- Holds two folding propeller blades on a drone's motor.
- Datum: the motor's top face, z up along its axis.
- A 12 mm pilot stands 3 mm out of that face. Round it are four M4 threads at ±11.5 and ±11.
- The blades pivot 35 mm each side of the axis. Their roots are 14 thick, 38 wide and round at the end, with a metal bush of 15.06 bore, and a 1 mm nylon washer above and below. The lower washer's bore is 19 and the bush's bore is chamfered 0.6 at both ends, which leaves room for a fillet at the pivot's foot.
- A 5 mm plate closes the hub above the upper washers. It has 15 mm reamed holes on the pivots.
- An M6 screw and washer on each pivot set the blade's friction.
- Blades must fold either way until they lie side by side, and stop there.
- Each blade pulls outward with 7.4 kN at 4,000 rpm.
- 1,600 a year.

The blade's pull decides this part. On a pin held only at its foot, 7.4 kN acting 8 mm up gives 59 N m over 329 mm³, or 180 MPa, repeated on every flight. So each pivot is a trunnion milled in one with the hub, and its top runs into the plate's reamed hole. Both ends then carry.

I use 7075-T6 for its strength. The base is 8 thick, 102 long and 32 wide. The trunnions are 14.96 across and rise from an R2 fillet, left by a bull-nosed cutter, where the stress peaks. The M6 drill stops 6 mm above the base, so the foot is solid.

The trunnions end 0.5 below the plate's top. The M6 washer therefore presses on the plate and sets friction, not strength.

Four 8 mm posts, 16 above the base, space the plate and pass its M4 screws. They also stop the blade roots at 92.5°, where the blades lie together.

The model, in CadQuery:

```python
"""Blade hub. The motor's top face, the brief's datum, lies at z = 88 here."""

from math import sqrt
import cadquery as cq

PIN_LEAD_IN = 0.4
BELL_TOP = 88
PILOT_D = 12
HUB_W, HUB_T, HUB_PLATE_T, HUB_POST, POST_D, BLADE_PIVOT = 32, 8, 5, (11.5, 11), 8, 35  # the posts stop the blades where they lie together
BLADE_ROOT_T = 14
BLADE_WASHER_T = 1
TRUNNION_D = 15
TRUNNION_FIT = 0.04
TRUNNION_FILLET = 2
FRICTION_SET = 0.5
BLADE_Z = BELL_TOP + HUB_T + BLADE_WASHER_T + BLADE_ROOT_T / 2
HUB_TOP = BLADE_Z + BLADE_ROOT_T / 2 + BLADE_WASHER_T
PITCH = {6: 1}
BOTH = (-1, 1)


def four(x, y):
    return [(i * x, j * y) for i in BOTH for j in BOTH]


TRUNNION_TOP, TRUNNION_R = HUB_TOP + HUB_PLATE_T - FRICTION_SET, (TRUNNION_D - TRUNNION_FIT) / 2
HUB_PIVOTS = [(end * BLADE_PIVOT, 0) for end in BOTH]

hub = cq.Workplane("XY", origin=(0, 0, BELL_TOP)).slot2D(2 * BLADE_PIVOT + HUB_W, HUB_W).extrude(HUB_T)

# pilot, with a chamfer at its mouth
hub = hub.cut(cq.Workplane("XY", origin=(0, 0, BELL_TOP)).circle(PILOT_D / 2).extrude(HUB_T + 1))
hub = hub.faces("<Z").edges("%CIRCLE").edges(cq.selectors.RadiusNthSelector(0)).chamfer(PIN_LEAD_IN)

posts = cq.Workplane("XY", origin=(0, 0, BELL_TOP)).pushPoints(four(*HUB_POST)).circle(POST_D / 2).extrude(HUB_TOP - BELL_TOP)
hub = hub.union(posts)

fillet_x, fillet_z = TRUNNION_R + TRUNNION_FILLET, BELL_TOP + HUB_T + TRUNNION_FILLET
for x, y in HUB_PIVOTS:
    trunnion = (
        cq.Workplane("XZ", origin=(x, y, 0))
        .moveTo(0, BELL_TOP)
        .lineTo(fillet_x, BELL_TOP)
        .lineTo(fillet_x, BELL_TOP + HUB_T)
        .threePointArc(
            (fillet_x - TRUNNION_FILLET / sqrt(2), fillet_z - TRUNNION_FILLET / sqrt(2)),
            (TRUNNION_R, fillet_z),
        )
        .lineTo(TRUNNION_R, TRUNNION_TOP - PIN_LEAD_IN)
        .lineTo(TRUNNION_R - PIN_LEAD_IN, TRUNNION_TOP)
        .lineTo(0, TRUNNION_TOP)
        .close()
        .revolve(360, (0, 0), (0, 1))
    )
    hub = hub.union(trunnion)

# Threads are plain, at their major diameter.
pivots = cq.Workplane("XY", origin=(0, 0, TRUNNION_TOP)).pushPoints(HUB_PIVOTS)
hub = hub.cut(pivots.circle((6 - PITCH[6]) / 2).extrude(-(11.5 + 3 * PITCH[6])))
hub = hub.cut(
    cq.Workplane("XY", origin=(0, 0, TRUNNION_TOP)).pushPoints(HUB_PIVOTS).circle(6 / 2).extrude(-11.5)
)
hub = hub.cut(
    cq.Workplane("XY", origin=(0, 0, HUB_TOP)).pushPoints(four(*HUB_POST)).circle(4.2 / 2).extrude(-(HUB_TOP - BELL_TOP))
)

result = hub
```
